- Job: an outer band on a robot wrist. At six joints it keeps a PTFE cover ring in place over the seam; at two forearm ends it covers the seam's screws itself.
- At a joint, measured from the seam face: seat 72.4 mm across, free from 5.3 mm, where the PTFE ring ends, to a shoulder at 9.5 mm. The housing beyond is 75 mm across, but on one side the blend of its side port stands out about 4 mm right from the shoulder. The PTFE ring is 3.8 mm wide and also 75 mm across, and slides back to the shoulder once the band is off the seat.
- At a forearm end: two lands, 72.4 mm across and 0.6 mm wide, at 1.4 to 2.0 mm and 5.0 to 5.6 mm from the seam face. Between them is an open gap with screw heads. Shoulders stand on both sides.
- A fitter pushes it aside by hand onto the 75 mm diameter, and back, at every service.
- Splashes, dust, traces of gear grease.
- 2,000 a year.

This band must grip without a fastener and survive being pushed aside, so it is a moulded rubber ring. NBR stands the gear grease.

Both places offer 4.2 mm between their neighbours, and the ring fills that width. At the forearm it therefore rests on both lands and bridges the 3 mm gap over the screws.

The bore is 71.9 mm, 0.25 mm a side under the seat. That stretches it by 0.7%, enough to hold it without keeping it under high strain. Pushed onto a 75 mm diameter it stretches by 4.3%, which is easy by hand. At the forearm that diameter is the tube. At a joint the side port leaves no room for the band on the housing, so it goes onto the PTFE ring, and the two slide back together to the shoulder, clear of the screws.

It is 1.75 mm thick. On its seat it stands about 0.4 mm proud of the housing, so a thumb finds its edge. A shallow groove, 1 mm wide and 0.3 mm deep, runs round the middle.

CAD program (OpenSCAD, mm):

```openscad
// Small flat ring. z = 0 is its own end face, which lies 5.3 mm from the seam face at a joint and 1.4 mm at a forearm end.

$fn = 192;

radius = 37.5;
// the seam: slide ring, flat ring
ring_z = 5.3;
barrel_z = 9.5;
nose_r = 36.2;

STRETCH = 0.25;
// round the small flat ring
RING_GROOVE_W = 1;
RING_GROOVE_DEPTH = 0.3;

bore = nose_r - STRETCH;
outer = radius + 0.2;
width = barrel_z - ring_z;
groove = [
    [outer, (width - RING_GROOVE_W) / 2],
    [outer - RING_GROOVE_DEPTH, width / 2],
    [outer, (width + RING_GROOVE_W) / 2]
];

rotate_extrude()
    polygon(concat(
        [[bore, 0], [outer, 0]],
        groove,
        [[outer, width], [bore, width]]
    ));
```
